Needed: the first wheel behind a servo's motor, where speed is highest and force lowest. Heights are in mm from the lower end of the steel pinion that carries it.
- Motor pinion: 10 teeth, module 0.2, shift +0.4, at −0.15 to 1.75, on an axis 6.8 away, up to 23,300 rpm.
- Tooth force 3.9 N at stall, about a third of that in normal work.
- Steel pinion: 11 teeth, module 0.25, shift +0.4, shortened to 3.0 across up to a shoulder at 1.5. It enters from above. Its lower end must stay proud, as the thrust face.
- Fixed bosses end at −0.15; another gear's wheel starts at 1.75.
- A 4.6 mm shaft stands 8.4 from the axis.
- It should run quietly, in grease.
- Yearly need: 100,000.

At 3.9 N a plastic tooth is enough: over 1.4 mm of face, with a form factor of 0.33, the root sees 3.9 ÷ (1.4 × 0.2 × 0.33) = 42 MPa at stall and about 14 MPa in work. Acetal takes that, runs quietly against steel and adds little inertia at the fast end.

The centres ask for 2 × 6.8 ÷ 0.2 − 10 = 58 teeth. The wheel is 11.84 mm across and clears the nearby shaft by 0.18 mm.

The hole has the pinion's own tooth form, so torque passes through flanks. It is 2.96 mm across the tips, 0.04 mm tight. A chamfer at the upper face guides the pinion in. The wheel is 1.4 mm thick and leaves 0.1 mm of hub proud.

Three gates, 120° apart on a 7 mm circle, fill it evenly and keep it round. Each is sunk in a well 0.4 mm deep in the lower face, so no gate mark can rub on the bosses 0.25 mm below.

The model, in build123d:

```python
"""First wheel. Its lower face lies on z = 0, which is height 0.1 in the brief."""

import math
from collections import namedtuple
from build123d import *

UP = (Align.CENTER, Align.CENTER, Align.MIN)
LEAD_IN, BREAK = 0.3, 0.1  # the chamfer that guides the pinion in, and how much smaller its round bore is than the pinion's root diameter
Teeth = namedtuple("Teeth", "module count shift topping thinning")  # topping, in modules, blunts the tips; thinning, in mm, gives the backlash
PRESSURE_ANGLE, ROOT_FILLET = 20, 0.3  # the fillet in modules
FIRST_WHEEL = Teeth(0.2, 58, -0.4, 0, 0.02)
FIRST_PINION = Teeth(0.25, 11, 0.4, 0.1, 0.015)
FIRST_WHEEL_T = 1.4
HUB_D = 3
STUB_GRIP = 0.04  # the first pinion's hub keeps its teeth, shortened, and is pressed into the acetal wheel
GATE_CIRCLE, GATE_WELL = 7, (1.6, 0.4)  # three wells in that wheel sink the marks of its gates


def tip_r(gear):
    return gear.module * (gear.count / 2 + 1 + gear.shift - gear.topping)


def root_r(gear):
    return gear.module * (gear.count / 2 - 1.25 + gear.shift)


def polar(radius, degrees):
    return radius * math.cos(math.radians(degrees)), radius * math.sin(math.radians(degrees))


def toothed(gear, outside=None):
    """Involute outline with filleted roots and a tooth on +X; outside is the diameter that its tips are shortened to."""
    pressure, pitch = math.radians(PRESSURE_ANGLE), gear.module * gear.count / 2
    base, root, beyond = pitch * math.cos(pressure), root_r(gear), tip_r(gear) + gear.module / 10
    thickness = gear.module * (math.pi / 2 + 2 * gear.shift * math.tan(pressure)) - gear.thinning
    start = max(base, root + 0.4 * gear.module)

    def on_flank(radius, side):
        roll = math.acos(min(base / radius, 1))
        half_tooth = thickness / (2 * pitch) + math.tan(pressure) - pressure - math.tan(roll) + roll
        return polar(radius, side * (180 / gear.count - math.degrees(half_tooth)))

    with BuildSketch() as gap:
        with BuildLine():
            for side in (-1, 1):
                flank = [on_flank(start + (beyond - start) * (k / 4) ** 1.5, side) for k in range(5)]
                Line(on_flank(root, side), flank[0])
                ThreePointArc(*flank[:3])
                ThreePointArc(*flank[2:])
                Line(flank[-1], (beyond + gear.module, 0))
            ThreePointArc(on_flank(root, -1), (root, 0), on_flank(root, 1))
        make_face()
        fillet(gap.vertices().sort_by(Axis.X)[:2], ROOT_FILLET * gear.module)
    with BuildSketch() as outline:
        Circle(outside / 2 if outside else tip_r(gear))
        with PolarLocations(0, gear.count, start_angle=180 / gear.count):
            add(gap.sketch, mode=Mode.SUBTRACT)
    return outline.sketch


def bore(d, z_mouth, z_end, lead_in=LEAD_IN, draft=0, flare=None):
    """The room of a round hole along Z, d across at its far end. Its mouth has a chamfer lead_in deep and as wide, or flare wide."""
    way, r_mouth = math.copysign(1, z_end - z_mouth), d / 2 + abs(z_end - z_mouth) * math.tan(math.radians(draft))
    with BuildPart() as room:
        with BuildSketch(Plane.XZ):
            with BuildLine():
                Polyline((0, z_mouth), (r_mouth + (flare or lead_in), z_mouth), (r_mouth, z_mouth + way * lead_in), (d / 2, z_end), (0, z_end), close=True)
            make_face()
        revolve(axis=Axis.Z)
    return room.part


GATE_PLACES = [polar(GATE_CIRCLE / 2, angle) for angle in range(0, 360, 120)]

with BuildPart() as wheel:
    with BuildSketch():
        add(toothed(FIRST_WHEEL))
        add(toothed(FIRST_PINION, HUB_D - STUB_GRIP), mode=Mode.SUBTRACT)
    extrude(amount=FIRST_WHEEL_T)
    add(bore(2 * root_r(FIRST_PINION) - BREAK, FIRST_WHEEL_T, 0), mode=Mode.SUBTRACT)
    with Locations(*GATE_PLACES):
        Cylinder(GATE_WELL[0] / 2, GATE_WELL[1], align=UP, mode=Mode.SUBTRACT)

result = wheel.part
```
